The return wheel for a toothed belt is yours. The belt is AT3, 6 mm wide, and moves a small carriage back and forth in a classroom where nobody greases anything.

At the other end runs a 20-tooth pulley, 18.7 mm across its teeth, 270 mm away; over that length each run may slope by up to 1.5 mm. The wheel turns on a fixed axle with a 4.99 mm journal, between a shoulder and a clip 9.1 mm apart. A bracket's foot lies 14 mm below the axle's centre.

The belt loads the wheel with 80 N and turns it at up to 100 rpm, in both directions. It must not wander off. We need 150 a year.

Running dry for years under 80 N points to shielded ball bearings. Two of 5 x 13 x 4 mm fit the journal and share the load at 40 N each. With 1 mm of metal between them they make a wheel 9 mm wide, which leaves 0.1 mm of end play on the axle.

The body is turned from 6061-T6 bar. Its rim is 18.7 across, like the pulley, and plain. The belt's teeth roll on top of it instead of sinking in, so each run stands about 1.1 mm further out here than at the pulley, within the slope allowed. The rim is 7 wide for the 6 mm belt, between two 1 mm flanges of 23 mm diameter. They stand 2.15 above the rim and clear the bracket by 2.5 mm.

The wheel turns while the belt's pull stays put, so the outer rings need the tight fit. The seats are bored to 12.988 mm, with a 0.3 mm lead-in, one from each face. The 10.5 mm bore between them leaves a shoulder for both rings. The wall under the rim is still 2.85 mm.

CAD program (build123d, mm):

```python
"""Idler."""

import math
from build123d import *

PULLEY_D = 18.7
FLANGE_D = 23
PULLEY_W = 7
FLANGE_T = 1
IDLER_W = PULLEY_W + 2 * FLANGE_T
IDLER_BORE = 10.5
BEARING_D = 13
BEARING_W = 4
BEARING_SEAT = BEARING_D - 0.012  # N7
IDLER_LEAD_IN = 0.3


def outline(corners, holes=()):
    """A face through corners (x, y) or (x, y, radius), less other outlines and circles (x, y, d)."""
    area = sum(a[0] * b[1] - a[1] * b[0] for a, b in zip(corners, corners[1:] + corners[:1]))
    with BuildSketch() as sketch:
        Polygon(*[c[:2] for c in (corners if area > 0 else corners[::-1])], align=None)
        for radius in {c[2] for c in corners if len(c) > 2}:
            fillet([v for v in sketch.vertices() if any(c[2:] == (radius,) and math.dist(c[:2], (v.X, v.Y)) < 1e-6 for c in corners)], radius)
        for hole in holes:
            if isinstance(hole, list):
                add(outline(hole), mode=Mode.SUBTRACT)
            else:
                with Locations(hole[:2]):
                    Circle(hole[2] / 2, mode=Mode.SUBTRACT)
    return sketch.sketch


def turned(corners):
    """Half a section (r, z), ready to revolve about z."""
    return Plane.XZ * outline(corners)


rim, flange, seat = PULLEY_D / 2, FLANGE_D / 2, BEARING_SEAT / 2
half = [(IDLER_BORE / 2, IDLER_W / 2 - BEARING_W), (seat, IDLER_W / 2 - BEARING_W), (seat, IDLER_W / 2 - IDLER_LEAD_IN), (seat + IDLER_LEAD_IN, IDLER_W / 2), (flange, IDLER_W / 2), (flange, PULLEY_W / 2), (rim, PULLEY_W / 2)]
with BuildPart() as idler:
    revolve(turned(half + [(r, -z) for r, z in reversed(half)]), Axis.Z)

result = idler.part
```
